In a pool cleaner's steering, a small slide shifts the end of a turning shaft sideways. This bearing sits between the two. Positions are along the shaft, from the bearing's middle.
- Shaft journal 12 mm in diameter, with a 13.4 mm shoulder at -5.2 mm.
- Seat in the slide 15.2 mm in diameter, with a shoulder at +5.3 mm that leaves a 13.6 mm hole.
- As it shifts, the shaft tilts up to 1.9° in the seat. It must not bind.
- Radial load about 82 N at 233 rpm, continuous.
- It goes on endwise and must stay in place without fasteners.
- Flooded with pool water that carries fine sand; never greased.
- 40,000 needed yearly.

A plain cylinder would jam or bear on its edges when the shaft tilts. The outside is therefore crowned: 15 mm across over the middle 3 mm, falling to 14.4 mm at both ends. At 1.9° an end moves less than 0.2 mm toward the seat, and even on the loaded side it has 0.3 mm.

The bore is 12.2 mm, for 0.2 mm of running play. The bush is 10 mm wide, which gives 82 N / (12 × 10 mm²) = 0.7 MPa on the journal. It lies between the two shoulders with 0.5 mm of end play, so nothing else has to hold it.

Acetal runs in water without grease. The mould parts at the waist, where the crown is widest, so both halves draw freely. Both end faces can rub on a shoulder, so the gate sits in a notch 0.7 mm deep across one end, where its remnant touches nothing.

The part in build123d (millimetres):

```python
"""Slide bush. Crowned outside, so that it tilts with the shaft; it lies between the shoulders of shaft and slide."""

from math import hypot
from build123d import *

GATE_SINK = 0.7  # the depth of the pockets that take a gate's vestige
CUT = Mode.SUBTRACT
BUSH_W = 10
BUSH_R = 7.5
JOURNAL_R = 6


def outline(corners):
    """A face through corners (u, v) or (u, v, fillet radius)."""
    area = sum(a[0] * b[1] - b[0] * a[1] for a, b in zip(corners, [*corners[1:], corners[0]]))
    face = Face(Wire.make_polygon([c[:2] for c in (corners if area > 0 else corners[::-1])]))
    for u, v, *r in corners:
        if r:
            face = face.fillet_2d(r[0], [min(face.vertices(), key=lambda p: hypot(p.X - u, p.Y - v))])
    return face


def oblong(u0, u1, v0, v1, r=0):
    return outline([(u, v, r) if r else (u, v) for u, v in ((u0, v0), (u1, v0), (u1, v1), (u0, v1))])


def prism(section, axis, start, end, draft=0):
    """The section, drawn in (y, z), (z, x) or (x, y), extruded along that axis; a positive draft narrows it toward the end."""
    plane = {"X": Plane.YZ, "Y": Plane.ZX, "Z": Plane.XY}[axis].offset(start)
    way = plane.z_dir * (1 if end > start else -1)
    solid = Solid.extrude(plane * section.face(), way * abs(end - start))
    if draft:
        sides = [f for f in solid.faces() if abs(f.normal_at().dot(way)) < 0.5]
        solid = solid.draft(sides, Plane(plane.origin, z_dir=way), draft)
    return solid


def revolved(profile, axis="X", at=(0, 0)):
    """A profile of (radius, place along the axis) turned about X or Z."""
    if axis == "Z":
        return Pos(*at) * Solid.revolve(Plane.XZ * outline(profile), 360, Axis.Z)
    return Pos(0, *at) * Solid.revolve(Plane.XZ * outline([(t, r, *f) for r, t, *f in profile]), 360, Axis.X)


def turn(profile, axis="X", at=(0, 0), mode=Mode.ADD):
    add(revolved(profile, axis, at), mode=mode)


def gate_notch(end, inner, outer):
    """A notch across a thrust face, in which the gate's vestige lies clear of what runs against that face"""
    return prism(oblong(-1.4, 1.4, inner, outer), "X", end - GATE_SINK, end, -30)


end, r = BUSH_W / 2, JOURNAL_R + 0.1
with BuildPart() as bush:
    turn([(r, 0.3 - end), (r + 0.2, -end), (BUSH_R - 0.3, -end), (BUSH_R, -1.5), (BUSH_R, 1.5), (BUSH_R - 0.3, end), (r + 0.2, end), (r, end - 0.3)])
    add(gate_notch(end, r - 1, BUSH_R + 1), mode=CUT)

result = bush.part
```
